In a pallet wrapper the film runs over a free-turning tube on a swinging frame, which senses how hard the film pulls. Design the fixed shaft inside that tube. The frame's two arms have inner faces 553 mm apart and a 6.6 mm hole each for an M6 screw from outside. Centred between them is the tube, 525 mm long, with a 6001 bearing (12 × 28 × 8 mm) pressed flush into each end. The shaft must hold the tube endways and keep it off the arms. Film tension reaches 65 N and can load the tube with twice that. One is used in each machine, 200 a year.

Each end carries only 65 N, so ease of turning decides the material: free-cutting steel, zinc plated.

The shaft is 553 mm long and fills the space between the arms, so the M6 screws in its tapped ends pull the frame square against it. The threads are 10 mm deep.

The middle is 14 mm in diameter. It steps down to 11.99 mm at 254.5 mm from the centre, which gives a sliding fit and a shoulder for each bearing's inner face. A clip in an 8 mm groove at 262.5 mm holds the outer face. Each bearing is thus held between shoulder and clip, the tube can't wander, and its ends stay 14 mm from the arms.

The groove is the weakest section. It lies 14 mm from the arm, and the drill for the M6 thread just reaches it, so 65 N bends it to about 21 MPa.

The part in CadQuery (millimetres):

```python
"""Dancer idler shaft."""

from math import radians, tan
import cadquery as cq

PITCH = {3: 0.5, 4: 0.7, 5: 0.8, 6: 1, 8: 1.25, 10: 1.5, 12: 1.75, 16: 2, 20: 1.5, 24: 1.5}  # M20 and M24 are fine threads
BASE_Z = 64
PLATE_T = 8
PLATE_Z = 657
BASE_TOP = BASE_Z + PLATE_T
IDLER_L = 525


def both_ends(half):
    return half + [(x, -z) for x, z in half[::-1]]


def tapped(d, mouth, end):
    """Outline of a blind tapped hole, from its mouth to the drill's point."""
    p, way = PITCH[d], 1 if end > mouth else -1
    core = round(d - p + 0.01, 1) / 2
    floor = end + way * 3 * p
    return [(d / 2, mouth), (d / 2, end), (core, end), (core, floor), (0, floor + way * core * tan(radians(31)))]


DANCER_GAP = PLATE_Z - BASE_TOP - 32
length = DANCER_GAP

end, clip, r = length / 2, IDLER_L / 2, 5.995  # g6 for a 6001, which a shoulder and a clip locate
half = [
    (7, clip - 8), (r, clip - 8), (r, clip), (4, clip), (4, clip + 1.05), (r, clip + 1.05),
    (r, end - 0.5), (r - 0.5, end), *tapped(6, end, end - 10),
]

result = (
    cq.Workplane("XZ")
    .polyline(both_ends(half))
    .close()
    .revolve(360, (0, 0, 0), (0, 1, 0))
)
```
